This hatch closes the nose of a hand-thrown camera airplane and carries the camera. x runs from the middle, y aft from the nose, z up from the belly, in mm.

- Pod: sill at z 49, half widths 26.5, 38, 43.5 and 46 at y 20, 60, 100 and 150. The rear joint starts at y 155 on the sill and leans aft 35°. The roof behind it is at z 88.5. Inner walls are at x ±39.8 at y 118 and ±40.2 at y 124.
- Camera plate: 1.5 thick, top at z 62, front at y 15.5, half widths 20, 28.5, 34 and 36.5 at y 26, 51, 86 and 122. Its rear edge curves forward to y 98.5 in the middle. A lead passes at y 80.
- Tongue plate below: 18 wide, y 8 to 44, top at z 44. The pod's nose covers its front end up to y 13.
- Magnets, 6 x 3, at x ±12, y 163, meet a 44 wide strip at z 73.
- The battery's plug lies under the hatch at y 74 to 90 and stands up to z 52.
- Camera load 7 N; knocks on grass.
- It goes on tilted by 4°, slides 6 mm forward and is then pressed down.
- 5,000 a year.

Knocks and low mass point to moulded bead foam. The mould opens upward: the cavity forms the top, and the core forms the underside and the leaning rear face.

The plate's recess has 0.4 mm of play all round and a floor at z 60.5. Under most of it 4 mm of foam remains, and the 7 N spreads through the plate. Behind the plate a dome rises to z 87.3, and a frame at the rear joint meets the pod's roof. The frame's front edge leaves a step in the airflow, 1.2 mm at the top and about 2 mm on the dome's flanks. The dome is hollowed to about 5 mm at its crown.

A boss reaches down to z 44 to take the tongue. Two lips, 4 mm deep, drop between the pod's walls and centre the hatch to within about 0.9 mm. At the rear, a pocket with its floor at z 73 rests on the magnet strip, and two holes of 6.1 mm, 3 mm deep, take the magnets flush. The rear joint has a gap of 0.4 mm along y, or 0.33 mm square to its face. A frame 0.7 mm proud runs along the sill.

The hollow ends at y 150. The wall between it and the rear face is thinnest at the sill, from x 24 to 39 on each side, with 4.6 mm along y, and thickens upward as the face leans away. The beads don't fill less than about 3 mm, and a hollow that ran on to y 154 would leave them only 0.6 mm along y.

The model, in CadQuery:

```python
"""Hatch."""

import math
import cadquery as cq

GLUE = 0.1  # play of a glued seat
DRAFT = 2
PLY, THIN_PLY = 3, 1.5
POD = [(0, 3, 33, 46, 40, 2, 2), (1, 8, 27, 51, 40, 2.2, 2.2), (4, 14, 19, 58, 41, 2.3, 2.5), (10, 20.5, 12, 66, 42, 2.4, 3),
       (20, 26.5, 7, 72, 43, 2.5, 3.5), (35, 32, 4, 78, 44, 2.8, 4), (60, 38, 2, 84, 45, 3.2, 4.2), (100, 43.5, 0.5, 88, 45, 3.5, 4.2),
       (150, 46, 0, 88.5, 45, 3.6, 4.2), (200, 46, 0, 88.5, 45, 3.6, 4.2), (290, 46, 0, 88.5, 45, 3.6, 4.2), (335, 45, 7, 88.5, 52, 3.3, 4.2),
       (375, 41.5, 26, 88.5, 64, 2.8, 4), (400, 35, 42, 88, 70, 2.6, 3.2), (417, 28.5, 51, 88, 74, 2.4, 2.8), (424, 24, 55, 87, 75, 2.3, 2.5)]
SILL_Z, DECK_Z = 49, 62
HATCH_END, HATCH_LEAN, HATCH_FRAME, HATCH_GAP = 155, 35, 5, 0.4
RIM_H, RIM_PROUD = 5.5, 0.7  # the frame runs on along the sill
DIMPLE, DOME_DIMPLE = 2.5, (0, 155, 86.8)  # the marks of the moulds' vents
HATCH = [(1.5, 3, 0, 49.5, 46, 2, 2), (3, 10, 0, 52, 46, 2, 2.2), (6, 15.5, 0, 55.5, 46, 2, 2.6), (12, 21.5, 0, 60.5, 46, 2, 3.3), (20, 26, 0, 62.5, 46, 2, 4.2),
         (35, 31.5, 0, 62.5, 46, 2, 5), (60, 37.5, 0, 62.5, 46, 2, 5.5), (100, 43, 0, 62.5, 46, 2, 6.5), (150, 45.5, 0, 62.5, 46, 2, 7), (175, 45.5, 0, 62.5, 46, 2, 7)]
DOME = [(96, 12, 0, 59, 45, 2, 2.2), (101, 21, 0, 66, 45, 2, 2.3), (108, 29, 0, 72, 45, 2, 2.4), (121, 36, 0, 79, 45, 2, 2.6),
        (140, 41.5, 0, 85, 45, 2, 3.1), (160, 44, 0, 87, 45, 2, 3.8), (190, 45, 0, 87.5, 45, 2, 4.1)]
DECK_EDGE = [(36.5, 122), (34, 86), (28.5, 51), (25, 37), (20, 26), (0, 15.5)]
DOME_FOOT = [(33, 122), (25, 108.5), (14, 101), (0, 98.5)]
DECK_HOLE_Y, DECK_HOLE = 80, 9
HATCH_ROOM = [(47, 28, 0, 56.5, 44, 2, 5), (70, 33.5, 0, 56.5, 44, 2, 5), (99, 36.5, 0, 56.5, 44, 2, 4.6), (108, 33.5, 0, 60.5, 44, 2, 2.6),
              (118, 33, 0, 71, 44, 2, 2.2), (136, 35.5, 0, 79, 44, 2, 2.9), (150, 39, 0, 81.5, 44, 2, 3.5)]  # its end leaves the rear wall thick enough for the beads
LIP_X, LIP_Y, LIP_H = (35.3, 38.8), (118, 130), 4
TONGUE_Y, TONGUE_W, TONGUE_Z = (8, 44), 18, 42.5
TONGUE_MOUTH = 13
LATCH_W = 44
LATCH_Z = 70
MAGNET_D, MAGNET_H, MAGNET_X, MAGNET_Y = 6, 3, 12, 163


def tan(degrees):
    return math.tan(math.radians(degrees))


def cos(degrees):
    return math.cos(math.radians(degrees))


def sin(degrees):
    return math.sin(math.radians(degrees))


def block(x0, x1, y0, y1, z0, z1):
    return cq.Workplane(origin=(x0, y0, z0)).box(x1 - x0, y1 - y0, z1 - z0, centered=False)


def pocket(x0, x1, y0, y1, floor, depth):
    """A block that has these sizes at its floor and widens from there by the draft: downward, or upward if the depth is negative."""
    grow = abs(depth) * tan(DRAFT)
    return (
        cq.Workplane(origin=((x0 + x1) / 2, (y0 + y1) / 2, floor))
        .rect(x1 - x0, y1 - y0)
        .workplane(offset=-depth)
        .rect(x1 - x0 + 2 * grow, y1 - y0 + 2 * grow)
        .loft(ruled=True)
    )


def rod(d, start, length):
    return cq.Workplane(origin=start).circle(d / 2).extrude(length)


def dimple(at):
    x, y, z = at
    return cq.Workplane(origin=(x, y, z + DIMPLE / 2)).sphere(DIMPLE * 0.7)


def oval(row, count=28):
    """One section of a rounded body: its upper arch."""
    y, half, _, top, mid, _, n = row
    fine = []
    for k in range(721):
        a = 180 * k / 720
        c, s = round(cos(a), 12), round(sin(a), 12)
        fine.append(cq.Vector(half * math.copysign(abs(c) ** (2 / n), c), y, mid + (top - mid) * abs(s) ** (2 / n)))
    run = [0]
    for a, b in zip(fine, fine[1:]):
        run.append(run[-1] + (b - a).Length)
    points, i = [], 0
    for k in range(count):
        s = run[-1] * k / count
        while run[i + 1] <= s:
            i += 1
        points.append(fine[i] + (fine[i + 1] - fine[i]) * ((s - run[i]) / (run[i + 1] - run[i])))
    arch = cq.Edge.makeSpline([*points, fine[-1]], parameters=list(range(count + 1)))
    return cq.Wire.assembleEdges([arch, cq.Edge.makeLine(fine[-1], fine[0])])


def even(rows, count):
    """Rows at even steps, on curves that pass through the given ones and never overshoot them."""
    steps = [math.hypot(b[0] - a[0], 2 * max(abs(v - u) for u, v in zip(a[1:4], b[1:4]))) for a, b in zip(rows, rows[1:])]
    rates = [[(v - u) / h for u, v in zip(a, b)] for a, b, h in zip(rows, rows[1:], steps)]
    slopes = [rates[0], *([2 * p * q / (p + q) if p * q > 0 else 0 for p, q in zip(a, b)] for a, b in zip(rates, rates[1:])), rates[-1]]
    out = []
    for i in range(count):
        s, k = i * sum(steps) / (count - 1), 0
        while k < len(steps) - 1 and s > steps[k]:
            s, k = s - steps[k], k + 1
        t, h = s / steps[k], steps[k]
        out.append([(1 + 2 * t) * (1 - t) ** 2 * a + t * (1 - t) ** 2 * h * p + t * t * (3 - 2 * t) * b + t * t * (t - 1) * h * q
                    for a, b, p, q in zip(rows[k], rows[k + 1], slopes[k], slopes[k + 1])])
    return out


def body(rows, count):
    """A smooth solid along y through rows."""
    return cq.Workplane(obj=cq.Solid.makeLoft([oval(row) for row in even(rows, count)]))


def both(half):
    """The points of a symmetric outline, from those of its left half."""
    return [*half, *((-x, y) for x, y in half[::-1] if x)]


def behind_hatch(ahead=0.0):
    """All that lies aft of the hatch's slanted rear face, moved ahead by so much."""
    y = lambda z: HATCH_END - ahead + (z - SILL_Z) * tan(HATCH_LEAN)
    return (
        cq.Workplane("YZ", origin=(-150, 0, 0))
        .polyline([(y(-40), -40), (300, -40), (300, 160), (y(160), 160)])
        .close()
        .extrude(300)
    )


def deck_outline(play):
    edge, foot = both(DECK_EDGE)[::-1], both(DOME_FOOT)
    outline = cq.Workplane(origin=(0, 0, DECK_Z - THIN_PLY)).moveTo(*foot[0])
    for k in range(1, len(foot), 2):
        outline = outline.threePointArc(foot[k], foot[k + 1])
    outline = outline.lineTo(*edge[0])
    for k in range(1, len(edge), 2):
        outline = outline.threePointArc(edge[k], edge[k + 1])
    return outline.close().offset2D(play, "arc")


def hatch_skin():
    rim = [(y - RIM_PROUD * (y < 20), half + RIM_PROUD, bottom, top + RIM_PROUD, *rest) for y, half, bottom, top, *rest in HATCH]
    sill_frame = (
        body(rim, 30)
        .intersect(block(-70, 70, -25, 230, SILL_Z - 1, SILL_Z + RIM_H))
        .cut(behind_hatch(HATCH_FRAME - 1))
    )
    section = oval((140, *POD[9][1:4], 44, *POD[9][5:]))
    rear_frame = cq.Workplane(obj=cq.Solid.extrudeLinear(section, [], cq.Vector(0, 60, 0))).intersect(behind_hatch(HATCH_FRAME))
    return (
        body(HATCH, 30)
        .union(sill_frame)
        .union(body(DOME, 18))
        .union(rear_frame)
        .cut(deck_outline(0.4).extrude(25))
        .cut(rod(DECK_HOLE, (0, DECK_HOLE_Y, 40), 30))
        .cut(dimple(DOME_DIMPLE))
    )


def hatch_hollows():
    """All that the hatch leaves free below and behind it."""
    hollows = (
        body(HATCH_ROOM, 22)
        .union(block(-70, 70, -25, 230, 20, SILL_Z))
        .union(behind_hatch(HATCH_GAP))
        .union(pocket(-LATCH_W / 2 - 1, LATCH_W / 2 + 1, 148, 190, LATCH_Z + PLY, 30))
    )
    for x in (MAGNET_X, -MAGNET_X):
        hollows = hollows.union(rod(MAGNET_D + GLUE, (x, MAGNET_Y, LATCH_Z), PLY + MAGNET_H))
    return hollows


def hatch_lugs():
    """The boss for the tongue, and two lips that sit between the pod's walls."""
    return [pocket(x0, x1, y0, y1, z, -(SILL_Z - z)) for x0, x1, y0, y1, z in (
        (0.5 - TONGUE_W / 2, TONGUE_W / 2 - 0.5, TONGUE_MOUTH + 4, TONGUE_Y[1], TONGUE_Z + THIN_PLY), (*LIP_X, *LIP_Y, SILL_Z - LIP_H), (-LIP_X[1], -LIP_X[0], *LIP_Y, SILL_Z - LIP_H))]


hatch = hatch_skin().cut(hatch_hollows())
for lug in hatch_lugs():
    hatch = hatch.union(lug)

result = hatch
```
